In a stunt toy the hull swings up between two side frames. Each frame needs a gear fixed to it, round which a pinion in the hull walks. Distances are from the vehicle's middle.

- Pinion: 12 teeth, module 0.6, shift +0.3, 16.25 mm from the axis, from 29.2 to 35.2. Ratio 3.5:1, torque up to 0.12 N m.
- A gearbox ends at 29.4; the hull's wall begins at 36.7.
- The hull turns on the part in an 11.8 mm bore, from 36.7 to 44.2, narrowing outward by 0.6 degrees a side.
- Frame: a hexagonal hole from 44.5 to 57.8, 9.8 across flats at 44.5, narrowing outward by 0.6 degrees a side. Any of its six positions must mesh alike.
- A drive shaft turns inside, 6.89 mm at 29.6, narrowing outward by 0.6 degrees a side; its shoulder is at 60.5.
- The wheel's hub has a 9.6 mm recess from 58 to 60.5, and should land on this part in a fall.
- 200,000 a year.

Three jobs share one axis: gear, pivot and support for the drive shaft. One PA6 moulding does all three, with no joint to slip under 0.12 N m.

The ratio gives 42 teeth, and 42 / 6 is seven whole teeth to each flat of the hexagon, so the frame goes on any way round. A shift of -0.3 matches the pinion. On the pitch radius of 12.6 mm the load is 9.5 N, light for a face 5 mm wide.

Outside the gear a 13.2 mm shoulder stops 0.5 mm short of the hull's wall. Then come the 11.6 mm bearing for the hull and a hexagon of 9.84 mm, a light press in the frame, with its corners chamfered at the tip. A 9 mm nose goes on to 60.2, inside the wheel's hub: about 0.3 mm clear in use, and a landing in a fall.

The bore follows the shaft's taper with 0.2 mm of play. A recess in the gear's inner face keeps the section thin.

The model, in CadQuery:

```python
"""Pivot gear. The hull's pinion walks round it; its sleeve is keyed into the side frame, and carries the output shaft into the sprocket's hub."""

import math
import cadquery as cq

DRAFT, LEAST_DRAFT = 1, 0.6
PRESS = 0.04
PLAY = 0.2
TRACK_Y = 63
WHEEL_WALL = 1.2
GROOVE_W = 7.6
DISH_Z = GROOVE_W / 2 + WHEEL_WALL
FRAME_SEAT = 44.5
FRAME_BOSS_END = TRACK_Y - DISH_Z - 0.2
WALL = 1.8
HALF_W = 38.5
SHIFT = 0.3
THINNING = 0.02
PRESSURE_ANGLE = 20
CASE_OUT = 24.3
END_PLAY = 0.2
OUTPUT_D = 7
OUTPUT_HEX_L = 4.5
OUTPUT_END = 65
PIVOT_MODULE = 0.6
PIVOT_TEETH = 42
PIVOT_Y = 29.6
PIVOT_W = 5
SLEEVE_D, SLEEVE_HEX, SLEEVE_NOSE_D, SLEEVE_END = 11.6, 9.8, 9, OUTPUT_END - OUTPUT_HEX_L - 0.3


def lean(height, angle=DRAFT):
    return height * math.tan(math.radians(angle))


def level(z):
    return cq.Workplane("XY", origin=(0, 0, z))


def upright(d, z0, z1, draft):
    """A round post, d across at its start; draft narrows it toward its end."""
    height = abs(z1 - z0)
    return cq.Solid.makeCone(d / 2, d / 2 - lean(height, draft), height, cq.Vector(0, 0, z0), cq.Vector(0, 0, z1 - z0))


def gear_outline(plane, teeth, shift, module):
    """Involute teeth, one of them on +x."""
    angle, pitch = math.radians(PRESSURE_ANGLE), module * teeth / 2
    base, tip, root = pitch * math.cos(angle), pitch + module * (1 + shift - 0.1 * (shift > 0)), pitch - module * (1.25 - shift)
    step, start = math.tau / teeth, max(base, root)
    radii = [start, start + 0.4 * (tip - start), tip]

    def involute(r):
        a = math.acos(min(base / r, 1))
        return math.tan(a) - a

    def half(r):
        return (module * (math.pi / 2 + 2 * shift * math.tan(angle)) - THINNING) / (2 * pitch) + involute(pitch) - involute(r)

    def at(r, a):
        return r * math.cos(a), r * math.sin(a)

    outline = plane.moveTo(*at(root, -half(root)))
    for k in range(teeth):
        rise = [at(r, k * step - half(r)) for r in radii]
        fall = [at(r, k * step + half(r)) for r in reversed(radii)]
        heel, following = at(root, k * step + half(root)), at(root, (k + 1) * step - half(root))
        outline = (
            outline.lineTo(*rise[0])
            .threePointArc(rise[1], rise[2])
            .lineTo(*fall[0])
            .threePointArc(fall[1], fall[2])
            .lineTo(*heel)
            .lineTo(*following)
        )
    return outline.close()


def output_radius(y):
    return OUTPUT_D / 2 - lean(y - CASE_OUT, LEAST_DRAFT)


face, shoulder, hub, rim = PIVOT_Y + PIVOT_W, HALF_W - WALL - 0.5, SLEEVE_D / 2 - 0.3, PIVOT_MODULE * (PIVOT_TEETH / 2 - 1.25) - 1.8
hex_end = FRAME_BOSS_END - END_PLAY

dish = (
    cq.Workplane("XZ")
    .polyline([(hub, PIVOT_Y), (rim, PIVOT_Y), (rim - 0.2, face - 1.8), (hub + 0.2, face - 1.8)])
    .close()
    .revolve(360, (0, 0), (0, 1))
)
key = (
    level(FRAME_SEAT)
    .polygon(6, 2 * (SLEEVE_HEX + PRESS) / math.sqrt(3))
    .extrude(hex_end - FRAME_SEAT, taper=LEAST_DRAFT)
    .intersect(cq.Workplane(obj=upright(SLEEVE_HEX, hex_end, FRAME_SEAT, -45)))
)

result = (
    gear_outline(level(PIVOT_Y), PIVOT_TEETH, -SHIFT, PIVOT_MODULE)
    .extrude(PIVOT_W)
    .cut(dish)
    .union(upright(SLEEVE_D + 1.6, face, shoulder, DRAFT))
    .union(upright(SLEEVE_D, shoulder, FRAME_SEAT, LEAST_DRAFT))
    .union(key)
    .union(upright(SLEEVE_NOSE_D, hex_end, SLEEVE_END, DRAFT))
    .cut(upright(2 * output_radius(PIVOT_Y) + PLAY, PIVOT_Y, SLEEVE_END, LEAST_DRAFT))
    .cut(upright(OUTPUT_D + 2 * 0.4, PIVOT_Y, PIVOT_Y + 0.4, 45))
)
```
